Inside a filling lance a long 14 mm rod opens a valve at the bottom, and its lower end has to stay in the middle of a 36 mm bore while oil flows past at up to 2.4 L/s. The part is clamped between the rod's end and a 10 mm stem, on an M8 stud with a 4 mm gap for it, and moves 20 mm with the rod. It goes in with the rod from above, through about 1 m of the same bore with two butt welds in it, because the valve's throat below is only 26 mm wide. It must leave more passage than the valve's own 452 mm²; 40 a year.

Three arms are the fewest that centre a rod, and fewer arms block less of the flow. They end on a circle of 35.5 mm, 0.25 mm short of the bore all round, so the part slides freely and the rod can't wander far enough to miss its seat. On its way in it has the same 0.25 mm to pass the two butt welds, and a weld root can stand in further than that. Both roots must be dressed inside until a 35.6 mm gauge passes from the top, before the rod goes in.

The hub is 15 mm across, just over the rod, and has an 8.3 mm hole for the stud. Each arm is 4 mm wide. Of the bore's 1,018 mm² the hub takes 177 and the arms about 123, which leaves some 718 mm². The valve, not this part, limits the flow.

The thickness is the 4 mm of the gap, so the rod clamps it when it is screwed on.

It is a flat shape, laser-cut from 304 stainless sheet. Afterwards it is deburred, because the arms' ends rub along the bore.

The part in CadQuery (millimetres):

```python
"""Spider. Three arms that centre the rod in the seat's bore."""

import cadquery as cq

LANCE_D = 40
LANCE_WALL = 2
LANCE_BORE = LANCE_D - 2 * LANCE_WALL
ROD_D = 14
SPIDER_T = 4

spider = cq.Workplane("XY").circle(ROD_D / 2 + 0.5).extrude(SPIDER_T)

arm = (
    cq.Workplane("XY")
    .center(LANCE_BORE / 4 + 1, 0)
    .rect(LANCE_BORE / 2, 4)
    .extrude(SPIDER_T)
)
for angle in (0, 120, 240):
    spider = spider.union(arm.rotate((0, 0, 0), (0, 0, 1), angle))

spider = spider.intersect(
    cq.Workplane("XY").circle(LANCE_BORE / 2 - 0.25).extrude(SPIDER_T)
)
spider = spider.cut(cq.Workplane("XY").circle(8.3 / 2).extrude(SPIDER_T))

result = spider
```
